A 4 kg stainless plate heat exchanger hangs on a 1.2 mm sheet-steel post, and two identical mounts, one 160 mm above the other, hold it there. Each joins the exchanger's flat 3 mm cover of 316 in the same vacuum furnace run that brazes the plates. A 10 mm layer of foam lies between cover and post and mustn't be crushed. The post has 6.6 mm holes; behind it go a 1.6 mm washer and an M6 lock nut 7 mm high. The exchanger's centre of mass is 34 mm from the post and 26 mm to one side of the mounts, and transport can bring 5 g. That makes 600 mounts a year.

The mount has to be spacer and stud in one, since a 3 mm cover with thin plates brazed right behind it has no depth for a thread. I turn it from 316 bar, the cover's own metal, so it goes through the furnace with the pack.

A 14 mm collar, 10 mm long, sets the post exactly one foam thickness off, and its whole end face is brazed. From it an M6 stud stands out 11 mm. Sheet, washer and nut take 9.8, so 1.2 mm shows past the nut.

A 4.6 mm relief, 2 mm long, lets the thread run out before the shoulder, and the sheet seats flat. That neck is the weakest section, 16.6 mm². A sideways jolt of 5 g loads it most, as both mounts stand on one vertical line: 196 × 34 / 2 = 3,330 N mm on each, over the 6.7 mm radius of the collar's seat, pulls with 497 N, or 30 MPa. The nut's own tension matters more. The furnace leaves the 316 annealed, with a yield point of about 205 MPa, so the neck stretches at 3.4 kN, and the 10 N m usual for a steel M6 would pull with some 8 kN. So the nut gets only 1.8 N m beyond what it takes to run it down the thread: 1,800 / (0.2 × 6) = 1,500 N, or 90 MPa in the neck, and still three times the jolt's pull. Running the nut down twists the neck too: a new M6 lock nut may take up to 3 N m, and 3,000 / 19.1 = 157 MPa of shear, where the neck yields at 118. So only nuts that run down with 1 N m or less go on. With the half of the 1.8 N m that passes through the thread, that makes 1.9 N m, or 99 MPa of shear, and together with the pull √(90² + 3 × 99²) = 194 MPa, just short of yield.

The model, in build123d:

```python
"""Evaporator boss. Its collar is brazed on over its whole face at z = 0 and reaches through the foam (JACKET); the M6 stud stands out beyond."""

import math
from collections import namedtuple
from build123d import *

Thread = namedtuple("Thread", "d pitch")
M6 = Thread(6, 1)
BREAK = 0.3
JACKET = 10
STANDOFF_D = 14
STANDOFF_STUD = 11
STANDOFF_RELIEF = 2
STANDOFF_RELIEF_D = 4.6


def rounded(points, radii):
    """The lines and arcs through points, with a radius for each corner between the ends."""
    points, edges = [Vector(p) for p in points], []
    last = points[0]
    for before, corner, after, radius in zip(points, points[1:], points[2:], radii):
        inward, onward = (corner - before).normalized(), (after - corner).normalized()
        half_turn = math.radians(inward.get_angle(onward)) / 2
        start, end = corner - inward * radius * math.tan(half_turn), corner + onward * radius * math.tan(half_turn)
        if (start - last).length > 1e-6:
            edges.append(Edge.make_line(last, start))
        if radius:
            edges.append(Edge.make_three_point_arc(start, corner + (onward - inward).normalized() * radius * (1 / math.cos(half_turn) - 1), end))
        last = end
    return [*edges, Edge.make_line(last, points[-1])]


def outline_of(points):
    """A face on XY through (x, y) or (x, y, corner radius); the first corner is sharp."""
    return Face(Wire(rounded([p[:2] for p in (*points, points[0])], [p[2] if len(p) > 2 else 0 for p in points[1:]])))


def turned(*profile, place=Location(), mode=Mode.ADD):
    """A profile of (r, z) or (r, z, corner radius), revolved about z."""
    add(place * Solid.revolve(Plane.XZ * outline_of(profile), 360, Axis.Z), mode=mode)


def collar(d, start, end):
    """A cylinder whose edge at end is broken."""
    turned((0, start), (d / 2, start), (d / 2, end - math.copysign(BREAK, end - start)), (d / 2 - BREAK, end), (0, end))


root, crest, start, end = STANDOFF_RELIEF_D / 2, M6.d / 2, JACKET + STANDOFF_RELIEF, JACKET + STANDOFF_STUD
with BuildPart() as part:
    collar(STANDOFF_D, 0, JACKET)
    turned((0, JACKET), (root, JACKET), (root, start), (crest, start), (crest, end - crest + root), (root, end), (0, end))

result = part.part
```
